Two upright plates, 42 mm apart, frame a 0.8 kg table-top tractor used indoors. We need 400 a year. Positions are (x rearward, z up), mm, from the floor under the rear axle.

- Axle housing, 12 × 14: (0, 57.5); pushes up or down with 59 N.
- Gearmotor: 12 mm hub at (−67.4, 38.8); 4 mm boss 11.2 behind; two M3 screws 20.6 behind, 17.5 apart.
- M3 screws passing through: (−107.4, 28.7), (−145, 34), (−181, 25.5), (−192.5, 50.5), (76, 55.5), (85.5, 31.5).
- Nose and hitch blocks, between the plates on the last four of these screws: front lower corners at (−198, 19) and (71, 22.5). At assembly a 3 mm pin lines up each block, the nose at (−191, 44.5) or (−191, 34), the hitch at (84.5, 48.5).
- Cross plates, 7 thick. Front: x −162 to −155, z 29 to 76.5. Bonnet: 16 mm tabs from (−146, 75.5) and 85.5 further, rising 9°. Roof, removable: 16 mm tabs, 20.5 and 70 along a 3.2° rise from (−45.9, 161.4). Rear, removable: x 42 to 49, 11 mm tabs up from z 102 and 133.

Stay 15 mm off the floor.

One flat piece can hold every neighbour in position, so I cut it by laser from 7 mm plywood. Screw holes are drilled afterwards: 3.2 mm where a screw passes, and 2.4 mm where the motor's screws bite in the wood.

The housing gets a close opening, 12.2 × 14.2 mm. There 59 N on 12 × 7 mm is only 0.7 MPa. The motor gets a keyhole: 15.5 mm round clears the turning hub by 1.75 mm all round, and a 4.4 mm slot takes the boss.

Front plate and bonnet stay in closed slots. The removable plates need open ones. Roof tabs drop through a 17.6 mm opening and slide forward under a finger 6.7 mm long. The rear plate hangs in two hooks, 9 mm wide inside, behind lips 5.5 mm high.

An arch under the axle and two windows save mass. The belly lies 19 mm above the floor.

The model, in CadQuery:

```python
"""Side plate, drawn lying flat: x and the origin are the brief's, y is the brief's z, and z is the thickness."""

from math import acos, cos, degrees, radians, sin, tan
import cadquery as cq

SHEET = 7  # set to each batch's measured thickness, 6.4 to 7.4; the 42 mm between the plates stays
M3_CLEAR = 3.2
M3_PILOT = 2.4
PUSH_FIT = 0.2
MODULE = 2.75
REAR_TEETH, REAR_SHIFT, FRONT_TEETH = 40, -0.1, 20
REAR_TIP_R = MODULE * (REAR_TEETH / 2 + 1 + REAR_SHIFT)
FRONT_TIP_R = REAR_TIP_R * FRONT_TEETH / REAR_TEETH
REAR_MESH, FRONT_MESH, PINION_DIP = 69.9, 41.25, 15.5
REAR_AXLE = (0, REAR_TIP_R)
PINION_AXLE = (-REAR_MESH * cos(radians(PINION_DIP)), REAR_AXLE[1] - REAR_MESH * sin(radians(PINION_DIP)))
FRONT_DIP = 90 - degrees(acos((PINION_AXLE[1] - FRONT_TIP_R) / FRONT_MESH))
FRONT_AXLE = (PINION_AXLE[0] - FRONT_MESH * cos(radians(FRONT_DIP)), FRONT_TIP_R)
HOUSING_H = 14
HOUSING_TENON_W = 12
BELLY_Z = 19
ARCH_W, ARCH_Z, WINDOW_Z, WINDOW_R = 64, 43, 73, 47.5
GUARD_WINDOW = [(-126, 41), (-85, 41), (-85, 63), (-105, 59), (-126, 48)]
NOSE_X, BLOCK_L, BLOCK_H, BLOCK_R = -198, 20, 41, 8
NOSE_SCREWS = {-1: (17, 6.5), 1: (5.5, 31.5)}  # by the side of the head, from the block's front lower corner
NOSE_HOLES, SPARE_HOLE = [(7, 25.5), (7, 15)], 3
HITCH_X, HITCH_Z, HITCH_R = 71, 22.5, 7
HITCH_SCREWS = {-1: (5, 33), 1: (14.5, 9)}
HITCH_HOLES = [(13.5, 26)]
NOTCH_W, NOTCH_Z, BONNET_R = 11, 38, 6.5
FRONT_SLOT, FRONT_SLOT_W, FRONT_SLOT_H = (-162.7, 29), 8.3, 48
BONNET_AT, BONNET_SLOPE, BONNET_RIM = (-146, 75.5), 9, 12.5  # the lower front corner of the first slot
BONNET_SLOT_L, BONNET_SLOT_H, BONNET_SLOT_PITCH = 18, 8.5, 85.5
SCUTTLE_U, SCUTTLE_R = 100.5, 28
BROW_Z, PILLAR_TOP, CAB_R = 157.5, (-41, 156), 3
ROOF_AT, ROOF_SLOPE, ROOF_EDGE_L = (-46.5, 173), 3.2, 109.5  # the cab's upper front corner
ROOF_SLOT_U, ROOF_SLOT_PITCH, ROOF_SLOT_L, ROOF_SLOT_DEPTH = 20.5, 49.5, 24.3, 11.6
FINGER_L, FINGER_H = 6.7, 2.3
CAB_BACK_X, EAR_Z, EAR_RISE, EAR_HOLE, EAR_HOLE_D = 42, 151, 1.2, (54, 171), 5
HOOK_Z, HOOK_GAP, HOOK_LIP, HOOK_LIP_H, HOOK_H = (102, 133), 9, 3.5, 5.5, 13
THROAT_R, TIP_R = 4, 0.8
SHAFT_HOLE = 15.5
GUARD_SCREW = (-145, 34)
TAB_R = 1.5
TT_HOLE_X, TT_HOLE_PITCH, TT_BOSS_X, TT_BOSS_D = 20.6, 17.5, 11.2, 4


def polar(r, angle):
    return r * cos(radians(angle)), r * sin(radians(angle))


def along(origin, slope, u, v):
    """The point u along and v above a line that rises at slope from origin."""
    c, s = polar(1, slope)
    return origin[0] + u * c - v * s, origin[1] + u * s + v * c


def bonnet_point(u, v):
    return along(BONNET_AT, BONNET_SLOPE, u, v)


def roof_point(u, v):
    return along(ROOF_AT, ROOF_SLOPE, u, v)


def moved(points, x, z):
    return [(x + a, z + b) for a, b in points]


def outline(corners):
    """A closed wire through corners (x, y, radius)."""
    points = [cq.Vector(x, y, 0) for x, y, _ in corners]
    path, end = cq.Workplane("XY"), None
    for i, point in enumerate(points):
        r = corners[i][2]
        back = (points[i - 1] - point).normalized()
        ahead = (points[(i + 1) % len(points)] - point).normalized()
        half = back.getAngle(ahead) / 2
        start = point + back * (r / tan(half))
        if end is None:
            path = path.moveTo(start.x, start.y)
        elif (start - end).Length > 1e-6:
            path = path.lineTo(start.x, start.y)
        end = point + ahead * (r / tan(half))
        if r:
            middle = point + (back + ahead).normalized() * (r / sin(half) - r)
            path = path.threePointArc((middle.x, middle.y), (end.x, end.y))
    return path.close()


def side_outline():
    nose_top, notch_x, hitch_end = BELLY_Z + BLOCK_H, NOSE_X + BLOCK_L, HITCH_X + BLOCK_L
    arch = [(-ARCH_W / 2, BELLY_Z, CAB_R), (-ARCH_W / 2, ARCH_Z, BLOCK_R), (ARCH_W / 2, ARCH_Z, BLOCK_R), (ARCH_W / 2, HITCH_Z, CAB_R)]
    corners = [(NOSE_X, BELLY_Z, BLOCK_R), *arch, (hitch_end, HITCH_Z, HITCH_R),
               (hitch_end, HITCH_Z + BLOCK_H, HITCH_R), (CAB_BACK_X, HITCH_Z + BLOCK_H, BLOCK_R)]
    # Hooks for the rear plate
    lip_in, lip_out = CAB_BACK_X + HOOK_GAP, CAB_BACK_X + HOOK_GAP + HOOK_LIP
    for z in HOOK_Z:
        corners += [(CAB_BACK_X, z - HOOK_H, THROAT_R), (lip_out, z - HOOK_H, TAB_R), (lip_out, z + HOOK_LIP_H, TIP_R),
                    (lip_in, z + HOOK_LIP_H, TIP_R), (lip_in, z, 0), (CAB_BACK_X, z, 0)]
    ear = roof_point(ROOF_EDGE_L, 0)
    corners += [(CAB_BACK_X, EAR_Z, THROAT_R), (ear[0], EAR_Z + EAR_RISE, CAB_R), (*ear, CAB_R)]
    # The roof drops into two slots and slides forward under their fingers
    for u in (ROOF_SLOT_U + ROOF_SLOT_PITCH, ROOF_SLOT_U):
        slot = [(ROOF_SLOT_L, 0, TAB_R), (ROOF_SLOT_L, -ROOF_SLOT_DEPTH, THROAT_R), (0, -ROOF_SLOT_DEPTH, 0),
                (0, -FINGER_H, 0), (FINGER_L, -FINGER_H, TIP_R), (FINGER_L, 0, TIP_R)]
        corners += [(*roof_point(u + a, b), r) for a, b, r in slot]
    # Windscreen pillar, bonnet and nose
    grille_x, rim = notch_x + NOTCH_W, bonnet_point(0, BONNET_RIM)
    corners += [(*ROOF_AT, CAB_R), (ROOF_AT[0], BROW_Z, CAB_R), (*PILLAR_TOP, CAB_R), (*bonnet_point(SCUTTLE_U, BONNET_RIM), SCUTTLE_R),
                (grille_x, rim[1] + (grille_x - rim[0]) * tan(radians(BONNET_SLOPE)), BONNET_R),
                (grille_x, NOTCH_Z, NOTCH_W / 2), (notch_x, NOTCH_Z, NOTCH_W / 2), (notch_x, nose_top, BLOCK_R), (NOSE_X, nose_top, BLOCK_R)]
    return outline(corners)


MOTOR_HOLES = [(TT_HOLE_X, way * TT_HOLE_PITCH / 2) for way in (-1, 1)]

part = side_outline().extrude(SHEET)
part = part.cut(cq.Workplane("XY").moveTo(*FRONT_SLOT).rect(FRONT_SLOT_W, FRONT_SLOT_H, centered=False).extrude(SHEET))
for u in (0, BONNET_SLOT_PITCH):
    slot = [bonnet_point(u, 0), bonnet_point(u + BONNET_SLOT_L, 0),
            bonnet_point(u + BONNET_SLOT_L, BONNET_SLOT_H), bonnet_point(u, BONNET_SLOT_H)]
    part = part.cut(cq.Workplane("XY").polyline(slot).close().extrude(SHEET))

# Keyhole for the drive hub and the gearmotor's boss
boss_w = TT_BOSS_D + 2 * PUSH_FIT
part = part.cut(cq.Workplane("XY").moveTo(*PINION_AXLE).circle(SHAFT_HOLE / 2).extrude(SHEET))
part = part.cut(
    cq.Workplane("XY")
    .center(PINION_AXLE[0] + TT_BOSS_X / 2, PINION_AXLE[1])
    .slot2D(TT_BOSS_X + boss_w, boss_w)
    .extrude(SHEET)
)

# Mortise for the axle housing
part = part.cut(
    cq.Workplane("XY").moveTo(*REAR_AXLE).rect(HOUSING_TENON_W + PUSH_FIT, HOUSING_H + PUSH_FIT).extrude(SHEET)
)

# Windows above the rear axle and ahead of the motor's hub
window = (
    cq.Workplane("XY")
    .moveTo(*REAR_AXLE)
    .circle(WINDOW_R)
    .extrude(SHEET)
    .intersect(
        cq.Workplane("XY")
        .moveTo(REAR_AXLE[0], WINDOW_Z + WINDOW_R / 2)
        .rect(ARCH_W, WINDOW_R)
        .extrude(SHEET)
    )
    .edges("|Z")
    .fillet(CAB_R)
)
guard_window = cq.Workplane("XY").polyline(GUARD_WINDOW).close().extrude(SHEET).edges("|Z").fillet(CAB_R)
part = part.cut(window).cut(guard_window)

result = (
    part.faces(">Z")
    .workplane(origin=(0, 0, SHEET))
    .pushPoints([FRONT_AXLE, GUARD_SCREW, *moved(NOSE_SCREWS.values(), NOSE_X, BELLY_Z), *moved(HITCH_SCREWS.values(), HITCH_X, HITCH_Z)])
    .hole(M3_CLEAR)
    .pushPoints([*moved(NOSE_HOLES, NOSE_X, BELLY_Z), *moved(HITCH_HOLES, HITCH_X, HITCH_Z)])
    .hole(SPARE_HOLE)
    .pushPoints(moved(MOTOR_HOLES, *PINION_AXLE))
    .hole(M3_PILOT)
    .pushPoints([EAR_HOLE])
    .hole(EAR_HOLE_D)
)
```
